Please design the bracket that steadies the top of the vertical ball screw in a palletizing robot and stops its carriage at the top. Datum: the screw's axis and the bracket's underside; x to the right, y to the rear.

- Below: a floating bearing unit, 57 mm spigot 9 mm high, four M6 on a 70 mm circle.
- Above: a holding brake of 128 mm diameter, three M6 on a 112 mm circle.
- Below, at (-19, 64): a polyurethane buffer with an M10 stud. The carriage hits it upward with up to 40 kN.
- Behind: an upright plate with its face at y = 115.6. It takes M12 screws and 10 mm dowels from the rear.
- Left: the frame's side wall at x = -71. A bar fills the corner from x = -71 to -46 behind y = 85.6.

The blow should not bend the rear plate. The screw must stay parallel to that plate's face. We build 100 a year.

The 40 kN blow lands 52 mm in front of the rear plate, a moment of 2.1 kN m. A 25.4 mm S235 plate, 109 mm wide at its rear edge, would see about 180 MPa if that edge took everything. That is under the 225 MPa yield of S235 at this thickness, and the thickness also leaves room for M12 threads in the edge.

The outline is plasma-cut with stock on the rear edge. That edge and the 57 mm bore are milled in one set-up, which keeps the screw parallel to the plate. Three M12 threads and two dowel holes sit in the edge.

To spare the rear plate, two more 10 mm dowel holes in the left edge pin the bracket to the side wall. They are reamed through both parts together, so the 2 mm gap there does not need to be exact. A step at (-44, 78) clears the corner bar. The front reaches 65 mm from the axis, just past the brake.

The part in CadQuery (millimetres):

```python
"""Top bracket. Its rear edge is milled parallel to the bore's axis, and pinned to the back plate; the step clears the back bar.
Its left edge is pinned to the frame's side, so that the upper buffer's blow does not bend the back plate."""

from math import cos, radians, sin
import cadquery as cq

T25 = 25.4
PITCH = {3: 0.5, 4: 0.7, 5: 0.8, 6: 1, 8: 1.25, 10: 1.5, 12: 1.75, 16: 2, 20: 2.5}
LEAD_IN = 0.6
TIGHT = 0.02
BIG_DOWEL_D = 10


def polar(r, angle, about=(0, 0)):
    return about[0] + r * cos(radians(angle)), about[1] + r * sin(radians(angle))


def bolt_circle(d, count, first=0):
    return [polar(d / 2, first + k * 360 / count) for k in range(count)]


LIFT_Y = 180
RUNNER_H = 45
BLOCK_H = 70
STRIKE_X = (-55, -180)
CARRIAGE_T = 18.6
LIFT_DECK = LIFT_Y + BLOCK_H
LIFT_RAIL_Y = LIFT_DECK + CARRIAGE_T + RUNNER_H
LIFT_SCREW = (-161, 198)
FLOATING_D = 57
FLOATING_BOLTS = bolt_circle(70, 4, 45)
BRAKE_D = 128
BRAKE_BOLTS = bolt_circle(112, 3, 30)
BRACKET_BOLTS, BRACKET_DOWELS, BRACKET_BUFFER = (-28, 10, 48), (-9, 29), (STRIKE_X[1] - LIFT_SCREW[0], 64)
BRACKET_SIDE_DOWELS, BRACKET_SIDE_GAP, BRACKET_DOWEL_DEPTH = [(14, T25 / 2), (44, T25 / 2)], 2, 20  # (y, z) in its left edge
FRAME_X = 232


def holes(part, d, points, depth, on):
    return part.copyWorkplane(on).pushPoints(points).circle(d / 2).cutBlind(depth)


def tapped(part, d, points, depth, on):
    """Blind threads, drilled three pitches deeper."""
    part = holes(part, d, points, depth, on)
    return holes(part, d - PITCH[d], points, depth + 3 * PITCH[d], on)


BRACKET_R, BRACKET_REAR, BRACKET_STEP = BRAKE_D / 2 + 1, LIFT_RAIL_Y - LIFT_SCREW[1], (-44, 78)
BRACKET_LEFT = BRACKET_SIDE_GAP - FRAME_X - LIFT_SCREW[0]

r, (x, y) = BRACKET_R, BRACKET_STEP
rear = cq.Workplane("XZ", origin=(0, BRACKET_REAR, 0))
left = cq.Workplane("YZ", origin=(BRACKET_LEFT, 0, 0))

part = (
    cq.Workplane("XY")
    .polyline([(BRACKET_LEFT, -r), (r, -r), (r, BRACKET_REAR), (x, BRACKET_REAR), (x, y), (BRACKET_LEFT, y)])
    .close()
    .extrude(T25)
    .edges("|Z").edges("<Y").fillet(50)
    .edges("|Z").edges(cq.selectors.NearestToPointSelector((x, y, T25 / 2))).fillet(5)
    .faces(">Z").workplane(origin=(0, 0, 0))
    .hole(FLOATING_D)
    .pushPoints(FLOATING_BOLTS + BRAKE_BOLTS).hole(6)
    .pushPoints([BRACKET_BUFFER]).hole(10)
    .faces("<Z").edges(cq.selectors.NearestToPointSelector((0, 0, 0))).chamfer(LEAD_IN)
)
part = tapped(part, 12, [(x, T25 / 2) for x in BRACKET_BOLTS], 26, rear)
part = holes(part, BIG_DOWEL_D - TIGHT, [(x, T25 / 2) for x in BRACKET_DOWELS], BRACKET_DOWEL_DEPTH, rear)
part = holes(part, BIG_DOWEL_D - TIGHT, BRACKET_SIDE_DOWELS, BRACKET_DOWEL_DEPTH, left)

result = part
```
